Small spills in a delivery robot's goods bin should be caught in something that lifts out for washing, and that carries 10 kg of goods on a flat floor; we need 3,000 a year. The bin's floor is 262 mm wide; measured from the centre of its curved front, which has a radius of 173, the back wall stands 57 behind. Walls lean outward by 1 degree, upright corners have a radius of 19 and the floor's edge one of 8. Four screw heads with washers, 9 mm wide and 3.2 high, stand on the floor 100 either side, 100 ahead and 24 behind. Food and drink, hot water and detergent touch it.

The floor must bridge the screw heads, so it lies 4 mm up, 0.8 mm clear of them. Five ribs underneath, 56 mm apart, carry it: the outer two are 140 mm long, the three middle ones 177. The heads fall between the outer ribs, and 100 N on some 1,010 mm² of rib is only 0.1 MPa. If all five ended 108 mm ahead of the centre of the curved front, as the outer two do, the floor would run on for another 63 mm. A half-litre bottle against the front wall would stand with its middle nearly 30 mm beyond the ribs, and tip the tray, which weighs only some 0.12 kg, until its front had sunk by almost 4 mm. So the three middle ribs run on to 145 mm ahead of that centre, and the bottle's middle stands some 8 mm inside their ends.

Polypropylene stands drinks and detergent, and is moulded with 2 mm walls. The rim is 17 mm above the bin's floor, which leaves 11 mm of depth inside: about half a litre. The outline follows the bin with roughly 1.5 mm of play at the rim, and its sides lean by 3 degrees, so the tray drops in and lifts out without jamming. It needs no fastening. But its rim gives fingers no hold, since they can't enter 1.5 mm of play. So two upright grips stand on its floor, 105 mm either side of the middle, each 80 mm long, 2 thick at the foot and 20 high. Fingers have some 20 mm between grip and wall, the tray can be lifted level, and its outline still covers the bin's floor, so no spill gets past. Bays in the walls would leave that floor bare, and a grip at the front would stand where bottles do. Between the grips the floor is flat over a width of 208 mm; a wider parcel lies on top of them. The middle rib has a small round pad where the mould is fed, so the mark stays out of sight.

CAD program (FreeCAD, mm):

```python
"""Tray."""

import math
import FreeCAD as App
import Part
from FreeCAD import Vector

WALL = 3
BIN_HALF = 134
BIN_R = 176
BIN_BACK = 60
BIN_MIDDLE = (0, -38)
TRAY_HEIGHT, TRAY_WALL, TRAY_FOOT = 17, 2, 4
GRIP, GRIP_AT = (80, 2, 20), (105, -50)  # length, thickness, height; one on either side


def tan(degrees):
    return math.tan(math.radians(degrees))


def bin_plan(grow, z):
    half, back, front, r = BIN_HALF + grow, BIN_BACK + grow, BIN_R + grow, 22 + grow
    # centres of the corner arcs
    x, y_back = half - r, back - r
    y_front = -math.sqrt((front - r) ** 2 - x**2)
    # where the front corners run into the front arc
    touch_x, touch_y = x * front / (front - r), y_front * front / (front - r)
    middle = math.atan2(y_front, x) / 2
    back_x, back_y = x + r * math.sqrt(0.5), y_back + r * math.sqrt(0.5)
    front_x, front_y = x + r * math.cos(middle), y_front + r * math.sin(middle)

    def line(*points):
        return Part.LineSegment(*[Vector(px, py, z) for px, py in points]).toShape()

    def arc(*points):
        return Part.Arc(*[Vector(px, py, z) for px, py in points]).toShape()

    return Part.Wire([
        line((-x, back), (x, back)),
        arc((x, back), (back_x, back_y), (half, y_back)),
        line((half, y_back), (half, y_front)),
        arc((half, y_front), (front_x, front_y), (touch_x, touch_y)),
        arc((touch_x, touch_y), (0, -front), (-touch_x, touch_y)),
        arc((-touch_x, touch_y), (-front_x, front_y), (-half, y_front)),
        line((-half, y_front), (-half, y_back)),
        arc((-half, y_back), (-back_x, back_y), (-x, back)),
    ])


def bin_body(inset, bottom, top, draft=1):
    plans = [bin_plan(z * tan(draft) - inset, z) for z in (bottom, top)]
    body = Part.makeLoft(plans, True, True)
    edges = [e for e in body.Edges if abs(e.CenterOfMass.z - bottom) < 0.001]
    return body.makeFillet(11 - inset, edges)


def tray_body(inset, top):
    return bin_body(WALL + 2 + inset, TRAY_FOOT + inset, top, draft=3)


def slot(x, y, z, length, width):
    """Outline of a slot along y."""
    r = width / 2
    low, high = y - length / 2 + r, y + length / 2 - r
    a, b = Vector(x + r, low, z), Vector(x + r, high, z)
    c, d = Vector(x - r, high, z), Vector(x - r, low, z)
    return Part.Wire([
        Part.LineSegment(a, b).toShape(),
        Part.Arc(b, Vector(x, high + r, z), c).toShape(),
        Part.LineSegment(c, d).toShape(),
        Part.Arc(d, Vector(x, low - r, z), a).toShape(),
    ])


def tapered_slot(x, y, z, length, width, amount, taper=1):
    shrink = 2 * abs(amount) * tan(taper)
    return Part.makeLoft([
        slot(x, y, z, length, width),
        slot(x, y, z + amount, length - shrink, width - shrink),
    ], True, True)


tray = tray_body(0, TRAY_HEIGHT).cut(tray_body(TRAY_WALL, TRAY_HEIGHT + 1))

# ribs carry it over the screw heads
rib_height = TRAY_FOOT + 0.5
parts = [
    tapered_slot(x, BIN_MIDDLE[1], rib_height, 140, 1.4, -rib_height)
    for x in (-2 * 56, 2 * 56)
]
middle = Vector(BIN_MIDDLE[0], BIN_MIDDLE[1], 0)
stud = Part.makeCone(2 - rib_height * tan(1), 2, rib_height, middle)
parts.append(stud.rotated(middle, Vector(0, 0, 1), 90))  # seam inside the middle rib
# the middle ones run on, under a bottle at the front wall
parts += [
    tapered_slot(x, -56.5, rib_height, 177, 1.4, -rib_height)
    for x in (-56, 0, 56)
]

# grips to lift it by
parts += [
    tapered_slot(x, GRIP_AT[1], TRAY_FOOT + TRAY_WALL - 0.5, GRIP[0], GRIP[1], GRIP[2] + 0.5)
    for x in (-GRIP_AT[0], GRIP_AT[0])
]

result = tray.multiFuse(parts).removeSplitter()
Part.show(result)
```
